Between a robot's upper arm and the round end of its forearm there is an open mouth, through which the elbow motor can be seen and touched. A guard is wanted to shut it.

Positions are from the elbow axis, with the arm upright:

- the arm's front wall has its inner face 18 mm ahead of the axis, with two M3 threads 105 mm below the axis and 28 mm either side of the middle;
- the arm's side walls stand 94 mm apart;
- the forearm's end sweeps a radius of 52 mm and must never be touched;
- the motor, 40 mm square, lies across the arm, centred 20 mm behind and 85.5 mm below the axis, with one flat facing up and forward at about 45°;
- the guard should reach at least 30 mm behind the axis.

It carries no load but a finger's push. 200 a year.

The gap between the sweeping forearm and the motor is narrow, so the guard is a single sheet that runs between them. From the front wall it rises to 88.5 mm below the axis, then bends back and climbs at 41.5°. Its upper face passes 54.4 mm from the axis, 2.4 mm outside the sweep.

The bend needs that room. The sheet comes nearest at its free edge, 73 mm from the bend, and a slope 1° too steep lifts it 1.3 mm there; a hot bend can't be trusted to hold closer than that. A slope of 42.5° would clear the sweep by only 1.1 mm, and the same error would put the edge into the forearm. At 41.5° the error still leaves 1.1 mm.

The motor's flat lies 1.2 mm under the sheet, or 0.5 mm if the slope comes out 1° too flat. This allows thin material: 1 mm ABS bends when pushed, rests on the motor and springs back. It needs no ribs.

The sloping part is 73 mm long and ends 37 mm behind the axis. The width of 88 mm leaves 3 mm at each side wall, so the sheet drops in without fitting.

With one straight bend, a mould would be wasted on it. The blank is laser cut with its two 3.4 mm holes and bent hot over a form to an inside radius of 3 mm.

CAD program (build123d, mm):

```python
"""Elbow shield. Shuts the arm's mouth between its front wall and the forearm's drum; pushed, it rests on the motor.

The origin lies 250 mm below the elbow axis, which is at y = 0, z = 250; X runs across the arm, Y toward its back and Z up.
"""

import math
from collections import namedtuple
from build123d import *

CLEARANCE = {3: 3.4, 3.5: 3.9, 4: 4.5, 5: 5.5, 6: 6.6, 8: 9}
CAP_HEAD = {3: 5.5, 4: 7, 5: 8.5, 6: 10, 8: 13, 10: 16}
ARM_FRONT = 30
ARM_WALL = 7
SHIELD, SHIELD_BEND, SHIELD_SCREWS = (88, 1, 140, 73), (161.5, 41.5, 3), (28, 145)  # width, thickness, foot, length; height, slope and radius of its bend


def tan(degrees):
    return math.tan(math.radians(degrees))


def facing(side, x, y, z):
    """A seat that looks toward +Y (side 1) or -Y (side -1)."""
    return Location(Plane((x, y, z), (1, 0, 0), (0, side, 0)))


def outline(*corners):
    """A closed outline; a corner (u, v, radius) is rounded."""
    points = [c[:2] for c in corners]
    clockwise = sum(a[0] * b[1] - b[0] * a[1] for a, b in zip(points, points[1:] + points[:1])) < 0
    with BuildSketch() as sketch:
        Polygon(*(points[::-1] if clockwise else points), align=None)
        for corner in corners:
            if len(corner) > 2:
                fillet(sketch.vertices().sort_by_distance((*corner[:2], 0))[0], corner[2])
    return sketch.sketch


def drawn(sketch, plane, start, end, draft=0):
    """The sketch extruded along the plane's normal from start to end; it narrows on the way by the draft."""
    with BuildPart() as part:
        extrude(sketch, abs(end - start), dir=(0, 0, 1), taper=draft)
        if end < start:
            mirror(about=Plane.XY, mode=Mode.REPLACE)
    return plane.offset(start).location * part.part


ACROSS = Plane.YZ  # sketches in (y, z), drawn along X


def chamfered(profile):
    """The corners of a turned profile; a corner (diameter, z, chamfer) becomes two."""
    points, out = [Vector(p[0] / 2, p[1]) for p in profile], []
    for k, corner in enumerate(profile):
        ends = (points[k - 1], points[(k + 1) % len(points)]) if len(corner) > 2 else ()
        out += [points[k] + (end - points[k]).normalized() * corner[2] for end in ends] or [points[k]]
    return [(p.X, p.Y) for p in out]


def turned(*profile):
    """A solid of revolution about Z through corners (diameter, z) or (diameter, z, chamfer)."""
    with BuildPart() as part:
        with BuildSketch(Plane.XZ):
            Polygon(*chamfered(profile), align=None)
        revolve(axis=Axis.Z)
    return part.part


def cut(*solids):
    add(list(solids), mode=Mode.SUBTRACT)


Drilling = namedtuple("Drilling", "kind at d depth through seat sink pitch beyond point", defaults=(True, None, 0, 0, 0, 140))


def clear(at, m, depth, seat=0, sink=0):
    return Drilling("clear", at, CLEARANCE[m], depth, True, (CAP_HEAD[m] + (0.4 if m == 3 else 1), seat) if seat else None, sink)


def drilled_depth(hole):
    """How far the drill's full diameter goes."""
    if hole.through:
        return hole.depth
    return hole.depth + (hole.beyond or {"tapped": 3 * hole.pitch, "reamed": 1}.get(hole.kind, 0))


def core_of(hole):
    """The stock drill that opens a hole."""
    core = hole.d - {"tapped": hole.pitch, "reamed": 0.2}.get(hole.kind, 0)
    return round(core + 0.001, 1 if hole.kind == "reamed" or core > 3 else 2)


def hole_solid(hole):
    mouth, end = [(hole.d, 0.6)], [(hole.d, -hole.depth - 0.3 * hole.through), (0, -hole.depth - 0.3 * hole.through)]
    if hole.seat:
        mouth = [(hole.seat[0], 0.6), (hole.seat[0], -hole.seat[1]), (hole.d, -hole.seat[1])]
    if hole.sink:
        mouth = [(hole.sink, 0.6), (hole.sink, 0), (hole.d, (hole.d - hole.sink) / 2)]
    if not hole.through and hole.kind in ("tapped", "reamed", "clear"):
        core, depth = core_of(hole), drilled_depth(hole)
        end = [(hole.d, -hole.depth), *([(core, -hole.depth), (core, -depth)] if core < hole.d else []), (0, -depth - core / 2 / tan(hole.point / 2))]
    return hole.at * turned((0, 0.6), *mouth, *end)


def drill(holes):
    """Cuts the holes from the piece that is being built."""
    for kinds in (("faced",), ("bored",), ("tapped", "clear", "reamed")):
        solids = [hole_solid(hole) for hole in holes if hole.kind in kinds]
        if solids:
            cut(*solids)


def in_side_view(seat, y, z):
    point = (seat * Pos(0, y, z)).position
    return point.Y, point.Z


ARM_LIP = ARM_WALL + 5  # the front wall at its top
SHIELD_SEATS = [facing(1, side * SHIELD_SCREWS[0], ARM_LIP - ARM_FRONT, SHIELD_SCREWS[1]) for side in (-1, 1)]

(width, t, foot, length), (top, slope, radius), y = SHIELD, SHIELD_BEND, ARM_LIP - ARM_FRONT
ramp = Pos(0, y, top) * Rot(slope, 0, 0)
edge = outline((y, foot), (y, top, radius + t), in_side_view(ramp, length, 0), in_side_view(ramp, length, -t), (*in_side_view(ramp, t * tan(45 - slope / 2), -t), radius), (y + t, foot))
with BuildPart() as part:
    add(drawn(edge, ACROSS, -width / 2, width / 2))
    drill([clear(seat * Pos(0, 0, t), 3, t) for seat in SHIELD_SEATS])

result = part.part
```
